Wearers aim each of two small telescopes once, and then lock it by finger with this screw. 60,000 a year, two per product. Heights are from the top face of the arm that it clamps.

- The arm is 6 mm thick and 7.2 mm wide here, with a through slot 3.2 mm wide and 4.2 mm long.
- Below it the telescope's block holds an M3 × 0.5 threaded insert, 3 mm long and flush with the arm's underside. The hole ends 4.2 mm below that face.
- The telescope swivels on a peg 9.5 mm from the screw. A push of 5 N, 24 mm from the peg, must not shift it.
- No tools. The screw hangs on the wearer's nose with the rest, so it should be light.

The push makes 5 × 24 = 120 N mm about the peg. Friction at the screw, 9.5 mm away, must resist with 12.6 N, which takes about 63 N of clamping at a coefficient of 0.2. For an M3 thread that is roughly 0.2 × 3 × 63 = 38 N mm, or 8 N of finger force at the rim of a 10 mm head. So I choose 10 mm, with a diamond knurl 0.25 mm deep.

It is turned from 6061 aluminium. At this size it weighs about 1.1 g, where brass would weigh over 3 g.

The stud is 9.5 mm long: 6 mm through the arm and 3.5 mm below it. That fills the insert and stays 0.7 mm off the hole's end. Only the last 5.5 mm are threaded. A 6 mm collar spans the slot and carries the head 2 mm above the arm, where fingers can get round it. The top is slightly domed.

CAD program (CadQuery, mm):

```python
"""Thumbscrew."""

import math
import cadquery as cq

THUMB_D, THUMB_H, THUMB_DOME, COLLAR_D, COLLAR_H = 10, 3.4, 0.6, 6, 2
KNURL_TEETH, KNURL_DEEP = 34, 0.25
STUD_D = 3
STUD_L = 9.5


def make_thumbscrew():
    rim, r = COLLAR_H + THUMB_H, THUMB_D / 2
    top, edge = rim + THUMB_DOME, r - 0.2
    dome_r = (edge**2 + THUMB_DOME**2) / (2 * THUMB_DOME)
    dome_mid = (edge / 2, top - dome_r + math.sqrt(dome_r**2 - (edge / 2) ** 2))
    screw = (
        cq.Workplane("XZ")
        .polyline([
            (0, -STUD_L), (STUD_D / 2 - 0.4, -STUD_L), (STUD_D / 2, 0.4 - STUD_L),
            (STUD_D / 2, 0), (COLLAR_D / 2, 0), (COLLAR_D / 2, COLLAR_H),
            (r - 0.3, COLLAR_H), (r, COLLAR_H + 0.3), (r, rim - 0.2), (edge, rim),
        ])
        .threePointArc(dome_mid, (0, top))
        .close()
        .revolve(360, (0, 0), (0, 1))
    )
    for lean in (-30, 30):  # diamond knurl
        cutter = (
            cq.Workplane("XY")
            .box(1, 1, 2 * THUMB_H)
            .rotate((0, 0, 0), (0, 0, 1), 45)
            .rotate((0, 0, 0), (1, 0, 0), lean)
            .val()
        )
        grooves = (
            cq.Workplane("XY", origin=(0, 0, COLLAR_H + THUMB_H / 2))
            .polarArray(r - KNURL_DEEP + math.sqrt(0.5), 0, 360, KNURL_TEETH)
            .eachpoint(lambda loc: cutter.moved(loc), useLocalCoordinates=True)
        )
        screw = screw.cut(grooves)
    return screw


result = make_thumbscrew()
```
